Each fin of a small unmanned aircraft is a hollow symmetric section. This part closes the right fin on the side that faces the tailplane. Heights are above the fin's lower edge, distances ahead of the rudder's hinge line.

- Section, shared with the root and cap: 312 mm high; leading edge 230 mm ahead at the bottom, 136 at the top; 16 mm from mid-plane to outside, from 90 mm ahead back to 1 mm.
- The opposite skin meets it at the leading edge.
- Inside, a rib, a rear post and a bolt block 80 mm long are bonded to it. Only the two skins hold the block.
- Tailplane: two M6 bolts, 82 and 32 mm ahead, 231 mm up; about 200 N up or down. Between them, 58 mm ahead, a 13.8 mm connector enters the fin.
- Rudder servo: its arm comes out 90 mm ahead, 146 mm up, and swings ±25°; its hub is 13 mm across.
- A 1 mm aluminium plate, 54 mm high and 46 mm long, is bonded over the arm's hole from outside. The arm swings in its 16 × 34 mm window, and drops off its spline there when the servo comes out through the opposite skin.
- Sun, rain, −10 to 40 °C; 30 a year.

The bolts pass the tailplane's 200 N into the block, and the two skins carry it from there to the post and the root. If this skin took it all over the block's 80 mm, that would be 200 / (80 × 1.8) = 1.4 MPa, against about 40 MPa at which ASA yields. Formed ASA sheet of 1.8 mm, painted white, does that outdoors, and the shallow half section, 16 mm deep, leaves its mould freely.

The skin includes its half of the rounded leading edge and stops 0.08 mm short of the mid-plane, so that two skins meet without forcing each other apart. From 90 mm ahead of the hinge line it runs flat, which gives the bolted rear of the tailplane's end and the rear post a plain seat. Further ahead the tailplane's end is shaped to the curve.

Four round holes are drilled after forming. The M6 bolts get 6.6 mm and the connector 15 mm. The servo's arm gets 38 mm, enough for its swing and for reaching its 13 mm hub when the servo has to come out. The plate laps the skin round this hole by 4 mm or more.

The part in CadQuery (millimetres):

```python
"""Right inner fin skin. x runs from the fin's mid-plane toward the tailplane, y aft with the rudder's hinge line at 2590, z up with the fin's lower edge at 150."""

import cadquery as cq

Z = cq.Vector(0, 0, 1)
GLUE = 0.2
SEAM = 1
BUTT = 0.4 * GLUE  # each of two shells that are bonded edge to edge stops so far short of their middle
SKIN = 1.8
TAIL_HINGE, FIN_FLAT, FIN_HALF = 2590, 2500, 16
FIN_Z = (150, 462)
FIN_LE = (2360, 2454)
RUDDER_Z = 296
TAIL_Y = 2410
TAIL_Z = 381
TAIL_LOOM_Y = 122
TAIL_BOLT_Y, FIN_LOOM_Y = (2508, 2558), TAIL_Y + TAIL_LOOM_Y
LINK = 90


def bezier(points, t):
    points = [cq.Vector(*q) for q in points]
    while len(points) > 2:
        points = [a + (b - a) * t for a, b in zip(points, points[1:])]
    return points[0] + (points[1] - points[0]) * t, (points[1] - points[0]).normalized()


STEPS = [k / 20 for k in range(21)]


def camber(points, inset=0):
    """Points on one face of an aerofoil from its leading edge aft, moved inward by inset."""
    curve = [q + t.cross(Z) * inset for q, t in (bezier(points, s) for s in STEPS)]
    return [(q.x, q.y) for q in curve]


def fin_nose(lead, half=FIN_HALF):
    return [(lead, 0), (lead, 0.75 * half), (lead + 0.35 * (FIN_FLAT - lead), half), (FIN_FLAT, half)]


def fin_lead(z):
    return FIN_LE[0] + (FIN_LE[1] - FIN_LE[0]) * (z - FIN_Z[0]) / (FIN_Z[1] - FIN_Z[0])


def fin_plane(z):
    return cq.Plane(origin=(0, 0, z), xDir=(0, 1, 0), normal=(0, 0, -1))


def skin_section(z, back=TAIL_HINGE - SEAM):
    nose = fin_nose(fin_lead(z))
    outer, inner = camber(nose), camber(nose, SKIN)
    outline = (
        cq.Workplane(fin_plane(z))
        .spline(outer, parameters=STEPS)
        .lineTo(back, outer[-1][1])
        .lineTo(back, inner[-1][1])
        .lineTo(*inner[-1])
        .spline(inner[::-1], parameters=STEPS)
        .close()
        .val()
    )
    half_space = cq.Solid.makeBox(2 * FIN_HALF, 300, 2, cq.Vector(BUTT, FIN_LE[0] - 20, z - 1))
    return cq.Face.makeFromWires(outline).intersect(half_space).Faces()[0].outerWire()


def fin_holes():
    holes = [(y, TAIL_Z, 6.6) for y in TAIL_BOLT_Y] + [(FIN_LOOM_Y, TAIL_Z, 15), (TAIL_HINGE - LINK, RUDDER_Z, 38)]
    return [(cq.Workplane("YZ", origin=(FIN_HALF + 1, y, z)).circle(d / 2).extrude(-5)) for y, z, d in holes]


def fin_skin():
    """The half of a fin toward +x."""
    skin = cq.Workplane(obj=cq.Solid.makeLoft([skin_section(z) for z in (FIN_Z[0] + BUTT, FIN_Z[1])], True))
    for hole in fin_holes():
        skin = skin.cut(hole)
    return skin


result = fin_skin()
```
